- Closes the valve side of an underwater arm's oil manifold and keeps drain oil round the valves. One a year.
- Datum: centre of the manifold's upright face, 210 mm wide (u) and 228 mm high (v).
- Under the cover: seven valves standing 72 mm off the face, within u = -72 to +5 and v = ±75. Oil and wire openings lie at (-60, 85), (70, 0), (40, 0) and (40, 92), up to 20 mm across.
- M6 threads in the manifold at u = ±91, v = ±100, 18 mm deep.
- A flat rubber gasket, 2 mm thick, lies between and is squeezed by 15%.
- The oil stays just above sea pressure at any depth to 2,500 m, so the cover sees almost no load.
- It is filled with oil on the bench, and no air may remain. Plugs are M8 x 1.

Since oil balances the sea, tightness decides this cover and not strength. I mill it from one block of 6061 and anodise it; a welded box could warp at the gasket face or leak at a seam, and one piece a year pays for no mould.

It is 84 mm high with a 6 mm roof, so the room is 78 mm deep and the valves keep at least 6 mm clear. The walls are 10 mm, which gives the gasket an even land and keeps the rim stiff between only four screws.

The room's corners have a 45 mm radius. That leaves solid columns for the screws, and a large cutter can reach the full depth. The M6 heads bear on these columns, 8 mm below the roof's outer face; they are 6 mm high and so end 2 mm under it, with nothing to snag.

A plug hole for M8 x 1 goes through the upper wall, its centre 16 mm below the outer face of the roof. The box stands upright in use, so that wall is where the air gathers as the oil rises.

The part in build123d (millimetres):

```python
"""Valve cover. The origin is the centre of its gasket face, 1.7 mm off the manifold's face; y is up, and z points out to the roof."""

import math
from build123d import *

MANIFOLD = (210, 228, 70)
VALVE_COVER_H = 84
VALVE_COVER_SCREWS = [(u, v) for u in (-91, 91) for v in (-100, 100)]
CLEAR = {3: 3.4, 4: 4.5, 5: 5.5, 6: 6.6, 8: 9, 10: 11, 12: 13.5, 16: 17.5}
SINK = {4: 8, 5: 9.5, 6: 11, 8: 14, 10: 18, 12: 20, 16: 26}
Y = Vector(0, 1, 0)
Z = Vector(0, 0, 1)
BASE, CUT = (Align.CENTER, Align.CENTER, Align.MIN), Mode.SUBTRACT


def at(origin, z=Z, x=None):
    return Location(Plane(origin, x_dir=x, z_dir=z))


def outline(corners, plane=Plane.XY):
    """A sketch through corners (u, v), or (u, v, radius) where they are rounded."""
    points, ends = [Vector(*c[:2]) for c in corners], []
    for k, corner in enumerate(corners):
        here, r = points[k], corner[2] if len(corner) > 2 else 0
        back, on = (points[k - 1] - here).normalized(), (points[(k + 1) % len(points)] - here).normalized()
        half = math.radians(back.get_angle(on)) / 2
        reach = r / math.tan(half)
        ends.append((here + back * reach, here + (back + on).normalized() * (r / math.sin(half) - r), here + on * reach) if r else (here, None, here))
    with BuildSketch(plane) as sketch:
        with BuildLine():
            for k, (start, middle, end) in enumerate(ends):
                if (start - ends[k - 1][2]).length > 1e-6:
                    Line(ends[k - 1][2], start)
                if middle is not None:
                    ThreePointArc(start, middle, end)
        make_face()
    return sketch.sketch


def oblong(u0, u1, v0, v1, r=0):
    return [(u0, v0, r), (u1, v0, r), (u1, v1, r), (u0, v1, r)]


def centred(w, h, r=0):
    return oblong(-w / 2, w / 2, -h / 2, h / 2, r)


def prism(corners, start, end, plane=Plane.XY, mode=Mode.ADD):
    extrude(outline(corners, plane.offset(start)), amount=end - start, dir=plane.z_dir, mode=mode)


def rods(d, length, points, way=Z, mode=Mode.ADD):
    with Locations(*[at(p, way) for p in points]):
        Cylinder(d / 2, length, align=BASE, mode=mode)


def holes(d, depth, points, way=Z):
    rods(d, depth, points, way, CUT)


def level(points, z):
    return [(u, v, z) for u, v in points]


def valve_room():
    return centred(MANIFOLD[0] - 20, MANIFOLD[1] - 20, 45)


def bleed_port(height):
    return 0, MANIFOLD[1] / 2, height - 16


height = VALVE_COVER_H

with BuildPart() as cover:
    prism(centred(*MANIFOLD[:2], 12), 0, height)
    chamfer(cover.edges().group_by(Axis.Z)[-1], 4)
    prism(valve_room(), 0, height - 6, mode=CUT)
    holes(CLEAR[6], height, VALVE_COVER_SCREWS)
    holes(SINK[6], 8, level(VALVE_COVER_SCREWS, height), -Z)
    holes(8, 12, [bleed_port(height)], -Y)

result = cover.part
```
